A gloved hand opens the inner door of a transfer chamber by a handle on its free edge. Design that edge. Positions are from the edge, the main-room face and mid-height.

The door's corner cubes, 20 mm, are 285 mm apart, with 17 mm square legs 18 mm long. The pane's rubber channel, 6.6 mm thick and 10 mm deep, starts 20 mm in, centred 4.5 mm from the main-room face, and needs 0.3 mm squeeze a side.

The handle is an 8 mm rod with M4 threads in its feet, which stand on the main-room face 14 mm in, 36.5 and 132.5 mm below the middle. The lower corner's leg is notched there. Expect up to 60 N of pull.

Two 39 N magnetic catches sit 20 mm in, facing the pane, centred 70 mm above and below the middle. Their 2.9 mm screws are 35 mm apart, 14.5 mm from the main-room face.

A sponge strip covers the back from 2.5 to 8.5 mm in. The shut door leaves 2.7 mm behind it. 300 a year.

The pull of the hand and the hold of the magnets meet in this stile. It is a 285 mm length of extruded 6063-T6, a 20 mm square tube with 1.5 mm walls and a groove 6 mm wide and 10 mm deep for the pane's channel.

Handle screws tightened across a hollow tube would draw its walls together. So each screw runs through an 8 mm metal spacer that bears on the inside of the front wall. The front hole is 4.5 mm, for the screw alone; the back one is 8.2 mm, to let the spacer in. At 14 mm from the edge, that hole clears the sponge strip by 1.4 mm and still misses the tube's side wall. The spacer is set in sealant, which keeps the chamber's air from passing through the two holes into the main room.

The holes cost little strength. Even with 60 N at mid-span, 60 x 285 / 4 = 4,280 N·mm on the roughly 470 mm³ left beside them is 9 MPa.

Four 2.3 mm pilot holes in the side facing the pane take the catches' screws.

CAD program (build123d, mm):

```python
"""Inner stile. It lies along x, which runs down the door from mid-height; y runs in from the free edge, z from the main-room face."""

from math import cos, radians, sin, tan
from build123d import *

X, Y, Z = Vector(1, 0, 0), Vector(0, 1, 0), Vector(0, 0, 1)
LEAN = 35
TUBE, WALL, LIP, GROOVE, EDGE_R = 20, 1.5, 10, 6, 1.5
SQUARE = (90, TUBE)
SILL = (180 - LEAN, 27)
CHAMBER_H = 325
HANDLE_PITCH = 96
HANDLE_IN, HANDLE_LOW = 14, 30  # from a door's side, and from its lower edge
PILLAR_HOLE = 8.2
CATCH_PITCH = 35
CATCH_IN = 14.5
INNER_CATCH_Z = (-70, 70)
PILOT_29 = 2.3
FREE_4 = 4.5


def pair(pitch, middle=0):
    return [middle - pitch / 2, middle + pitch / 2]


def clear(span):
    """The length of the bar between two square corners."""
    return span - 2 * TUBE


def outline(form, inset=0, depth=TUBE):
    """A bar's tube: the outer edge at the origin, the first flank along x."""
    angle, flank = form
    mitre, far, deep = 1 / tan(radians(angle / 2)), flank - inset, depth - inset
    first = [(inset * mitre, inset), (far, inset), (far, deep)]
    bend = [(deep * mitre, deep), second_flank(form, far, deep)] if form != SQUARE else []
    return [*first, *bend, second_flank(form, far, inset)]


def second_flank(form, along, deep):
    a = radians(form[0])
    return along * cos(a) + deep * sin(a), along * sin(a) - deep * cos(a)


def drilled(face, places, offset, d, sink=0):
    """Holes through one wall. The front carries the first lip, the back lies opposite; the outer and inner walls join them."""
    frames = {"front": ((0, offset, 0), -Z), "back": ((0, offset, TUBE), Z), "outer": ((0, 0, offset), -Y), "inner": ((0, TUBE, offset), Y),
              "sill": ((0, *second_flank(SILL, SILL[1], offset)), Y.rotate(Axis.X, SILL[0]))}
    origin, normal = frames[face]
    return [(Pos(x, 0, 0) * Plane(origin, X, normal).location, d, sink) for x in places]


PLAIN = (SQUARE, SQUARE)  # a groove between two square corners
ONE = [PLAIN]


def handle_holes(middle):
    return [hole for face, d in (("front", FREE_4), ("back", PILLAR_HOLE)) for hole in drilled(face, pair(HANDLE_PITCH, middle), HANDLE_IN, d)]


def catch_holes(*middles):
    return drilled("inner", [x for middle in middles for x in pair(CATCH_PITCH, middle)], CATCH_IN, PILOT_29)


def handle_drop(height):
    """How far below a door's middle the middle of a low handle lies."""
    return height / 2 - HANDLE_LOW - HANDLE_PITCH / 2


length = clear(CHAMBER_H)
grooves = ONE
holes = handle_holes(handle_drop(CHAMBER_H)) + catch_holes(*INNER_CATCH_Z)
form = SQUARE

angle, flank = form
with BuildPart() as piece:
    with BuildSketch(Plane.YZ) as section:
        Polygon(*outline(form), align=None)
        fillet(section.vertices().sort_by_distance((0, 0, 0))[0], EDGE_R)
        Polygon(*outline(form, WALL), align=None, mode=Mode.SUBTRACT)
    extrude(amount=length / 2, both=True)
    for plane, inward, corners in zip((Plane.XY, Plane.XY.rotated((angle, 0, 0))), (1, -1), grooves):
        start, end = (length / 2 - LIP * (corner == SQUARE) for corner in corners)
        with BuildSketch(plane, plane.offset(inward * (WALL + GROOVE))):
            Polygon((-length / 2, flank), (length / 2, flank), (end, flank + LIP), (-start, flank + LIP), align=None)
        extrude(amount=inward * WALL)
    for place, d, sink in holes:
        with Locations(place):
            if sink:
                CounterSinkHole(d / 2, d / 2 + sink, WALL, 90)
            else:
                Hole(d / 2, WALL)

result = piece.part
```
